Inside a slide's aluminium carriage, this nut turns the rotation of a nickel-plated M10 × 1 steel screw into travel, at up to 15 rev/s and 155 N. It stands upright in a blind 19 mm H6 bore, 14.3 mm deep. Counting from the bore's floor, the screw crosses at 5.9 mm; a slot below the floor, 15 × 8 mm and 1.2 mm deep, lies 1 mm off centre across the screw. A flat-pointed 10-32 set screw comes in from the side away from that offset, square to the drive screw, 9 mm up, and should take out thread play as it wears. The nut may not loosen between -18 and 82 °C, and the carriage is wound onto the screw from the end away from the motor. Oil is scarce. 800 a year are wanted.

The nut should wear instead of the screw and run with little oil, so I choose PTFE-filled acetal. Thread pressure is low: 155 N over about 250 mm² of flank is 0.6 MPa.

It is turned from rod to 19.09 mm, up to 0.015 mm less, which leaves it 0.06 to 0.09 mm tight. It goes in chilled to -40 °C and, while new, is still just tight at -18 °C; how far heat relaxes the fit is to be tested. A key under it, 1 mm off centre, fits the slot one way round only and lines up the cross-tapped thread. A 10.5 mm mouth on the motor side leads the screw in.

For wear, a slot 2.5 mm high above one side of the thread frees that side as a tongue, hinged at its foot. The tongue's outside is cut back from the bore and has a flat 9 mm from centre for the set screw, which leans it into the thread. Two saw slits, 0.6 mm wide and offset, run down from the top.

The part in CadQuery (millimetres):

```python
"""Drive nut.

z = 0 lies 16.7 mm below the floor of the nut's bore. x runs along the drive screw, away from the motor; the set screw comes in from -y.
"""

import math
import cadquery as cq

AXIS_Z = 22.6  # lead screw
LEAD_D = 10
NUT_D = 19.09
NUT_Z0, NUT_Z1, NUT_BEVEL = 16.7, 30.9, 0.5  # it stands on the floor of its bore
KEY_L, KEY_W, KEY_Y, KEY_Z, KEY_PLAY = 15, 8, 1, 15.6, 0.04  # a key under it, off centre, lines the thread up one way round only
NUT_MOUTH_D, NUT_MOUTH_X, NUT_MOUTH_POINT = 10.5, -8, 118  # leads the screw in
TONGUE_Z, TONGUE_SLOT_W = 26, 2.5  # a slot frees the mesh side of the thread, which then hinges at the foot
TONGUE_R, TONGUE_OFF, TONGUE_FLAT_Y = 9.7, 0.5, -9  # that tongue stands clear of the bore, and has a flat for the mesh screw
NUT_SLIT_W, NUT_SLIT_Y = 0.6, 2
NUT_SAW_D, NUT_SAW_X = 32, 16.3  # the slits keep the arc of the saw, whose centre lies level with the top
BOTH = (-1, 1)

nut = (
    cq.Workplane("XY", origin=(0, 0, NUT_Z0))
    .circle(NUT_D / 2)
    .extrude(NUT_Z1 - NUT_Z0)
    .faces("<Z")
    .edges()
    .chamfer(NUT_BEVEL)
)

key = (
    cq.Workplane("XY", origin=(0, KEY_Y, KEY_Z))
    .slot2D(KEY_L - KEY_PLAY, KEY_W - KEY_PLAY)
    .extrude(NUT_Z0 - KEY_Z)
)
nut = nut.union(key)

lead = cq.Workplane("YZ", origin=(-NUT_D, 0, AXIS_Z)).circle(LEAD_D / 2).extrude(2 * NUT_D)
mouth_r = NUT_MOUTH_D / 2
mouth_tip = NUT_MOUTH_X + mouth_r / math.tan(math.radians(NUT_MOUTH_POINT / 2))
mouth = (
    cq.Workplane("XZ", origin=(0, 0, AXIS_Z))
    .polyline([(-NUT_D, 0), (-NUT_D, mouth_r), (NUT_MOUTH_X, mouth_r), (mouth_tip, 0)])
    .close()
    .revolve(360, (0, 0), (1, 0))
)
nut = nut.cut(lead).cut(mouth)

for s in BOTH:
    saw = (
        cq.Workplane("XZ", origin=(s * NUT_SAW_X, -s * NUT_SLIT_Y, NUT_Z1))
        .circle(NUT_SAW_D / 2)
        .extrude(NUT_SLIT_W / 2, both=True)
    )
    nut = nut.cut(saw)

tongue_slot = cq.Workplane("XY", origin=(0, NUT_SLIT_W / 2 - NUT_SLIT_Y - NUT_D, TONGUE_Z)).box(
    NUT_D, NUT_D, TONGUE_SLOT_W, centered=(True, False, False)
)
nut = nut.cut(tongue_slot)

tongue_h = TONGUE_Z - NUT_Z0
clearance = (
    cq.Workplane("XY", origin=(0, -NUT_D, NUT_Z0))
    .box(2 * NUT_D, NUT_D, tongue_h, centered=(True, False, False))
    .cut(cq.Workplane("XY", origin=(0, TONGUE_OFF, NUT_Z0)).circle(TONGUE_R).extrude(tongue_h))
)
flat = cq.Workplane("XY", origin=(0, TONGUE_FLAT_Y - NUT_D, NUT_Z0)).box(
    NUT_D, NUT_D, tongue_h, centered=(True, False, False)
)
nut = nut.cut(clearance).cut(flat)

result = nut
```
